Two motors at the back of a robot's forearm each drive an idler through a pinion, and one design should serve both places, 800 a year. Take as zero the shoulder in the housing against which a 40 × 68 × 15 mm bearing sits. The idlers have 32 teeth of module 2.5 at 80 mm centres; one spans 17 to 37 mm, the other 40 to 60 mm. The motor's shaft has a 32 mm shoulder at 129.8 mm, inside a 32.06 mm hole in the motor's fixed pilot, whose face lies at 126.3 mm, and the 24 mm shaft reaches back 40 mm from the shoulder with a key 8 mm wide, 3 mm high and 28 mm long. The motor must pull off and leave the pinion behind. Peak torque is 30 Nm at up to 3,000 rpm.

One pinion can serve both idlers if its teeth run from 17 to 60 mm, so they are 43 mm wide although the 750 N tooth load needs far less. Equal gears at 80 mm centres give 32 teeth.

It is turned and hobbed from 16MnCr5, then case-hardened, with the journal and the motor's bore ground. The journal is 40.02 mm, tight in the bearing, and a 46 mm collar bears on the inner ring only.

A 42 mm sleeve reaches back to the motor. Its bore of 24.03 mm slides on the shaft, so the motor comes away alone. Ahead of that the bore opens to 32 mm, which shortens the length to be ground and broached.

The end is a 30 mm nose, 0.6 mm short of the shaft's shoulder. It enters the pilot's hole, while the sleeve ends at 125 mm, 1.3 mm short of the pilot's face. If the pinion creeps back, it meets a shoulder that turns with it, never the motor's fixed face.

CAD program (FreeCAD, mm):

```python
"""Wrist pinion. z runs toward the motor; the bearing's shoulder, the brief's zero, lies at z = 85."""

import math
import FreeCAD as App
import Part
from FreeCAD import Vector

Z = Vector(0, 0, 1)
EDGE = 0.5  # chamfer on turned edges


def polar(r, angle):
    return r * math.cos(math.radians(angle)), r * math.sin(math.radians(angle))


def stepped(start, outside, inside, edge=EDGE):
    """Half section of a turned piece from (diameter, up to height) steps, its outer corners chamfered where the step leaves room."""
    def run(steps, sign):
        points, z = [], start
        for k, (d, end) in enumerate(steps):
            r = d / 2
            for z_at, way, other in ((z, 1, k - 1), (end, -1, k + 1)):
                rise = sign * (d - steps[other][0]) / 2 if 0 <= other < len(steps) else 9
                corner = [(r - sign * edge, z_at), (r, z_at + way * edge)][::way]
                points += corner if rise > 2 * edge else [(r, z_at)]
            z = end
        return points
    return run(outside, 1) + run(inside, -1)[::-1]


def spin(points):
    section = [Vector(r, 0, z) for r, z in points]
    return Part.Face(Part.makePolygon(section + section[:1])).revolve(Vector(0, 0, 0), Z, 360)


GASKET = 0.8
ARM_REAR = 189
MOTOR_PLATE = 25
BACKLASH, KEY_PLAY = 0.16, 0.07  # the keyways of hubs are D10, so that they slide onto their keys
KEYS = {15: (5, 3, 2), 24: (8, 4, 3), 25: (8, 2.5, 2.5), 32: (10, 5, 3), 50: (14, 4, 2)}  # by shaft: width, depth in the shaft, height above it; DIN 6885, low form on tubes


def tooth_gap(module, count):
    """One flank of a gap that is centred on x, from the root to beyond the tip: 20 degree involute."""
    pitch, pressure = module * count / 2, math.radians(20)
    base, root = pitch * math.cos(pressure), pitch - 1.25 * module
    involute = lambda a: math.tan(a) - a
    half = lambda r: (math.pi * module / 4 + BACKLASH / 2) / pitch - involute(pressure) + involute(math.acos(min(base / r, 1)))
    start = max(base, root + 0.4 * module)
    radii = [start + (pitch + 1.25 * module - start) * k / 4 for k in range(5)]
    return [polar(root, math.degrees(half(start) - 0.12 * module / root)), *[polar(r, math.degrees(half(r))) for r in radii]]


def spline(points):
    curve = Part.BSplineCurve()
    curve.interpolate(points)
    return curve.toShape()


def hob(module, count, low, high):
    flank = [Vector(x, y, low) for x, y in tooth_gap(module, count)]
    other = [Vector(q.x, -q.y, low) for q in flank]
    outline = Part.Wire([
        Part.makeLine(flank[0], other[0]),
        Part.makeLine(other[0], other[1]),
        spline(other[1:]),
        Part.makeLine(other[-1], flank[-1]),
        spline(flank[:0:-1]),
        Part.makeLine(flank[1], flank[0]),
    ])
    gap = Part.Face(outline).extrude(Z * (high - low))
    return [gap.rotated(Vector(0, 0, 0), Z, (k + 0.5) * 360 / count) for k in range(count)]


def broach(shaft, low, high):
    width = KEYS[shaft][0] + KEY_PLAY
    reach = shaft / 2 + KEYS[shaft][2] + 0.3
    return Part.makeBox(reach, width, high - low, Vector(0, -width / 2, low))


MODULE = 2.5
REAR_TEETH = 32
REAR_BLANK = MODULE * (REAR_TEETH + 2)
PINION_BORE = 32
MOTOR_X, PINION_NOSE, PINION_FLOAT = ARM_REAR + GASKET + MOTOR_PLATE, 30, 0.6
PINION_END = MOTOR_X - PINION_FLOAT

blank = spin(stepped(85, [(40.02, 100), (46, 102), (REAR_BLANK, 145), (42, 210), (PINION_NOSE, PINION_END)],
                     [(PINION_BORE, 150), (24.03, PINION_END)]))
gaps = hob(MODULE, REAR_TEETH, 102, 145)
keyway = broach(24, 150, PINION_END)

result = blank.cut(gaps).cut(keyway).removeSplitter()
Part.show(result)
```
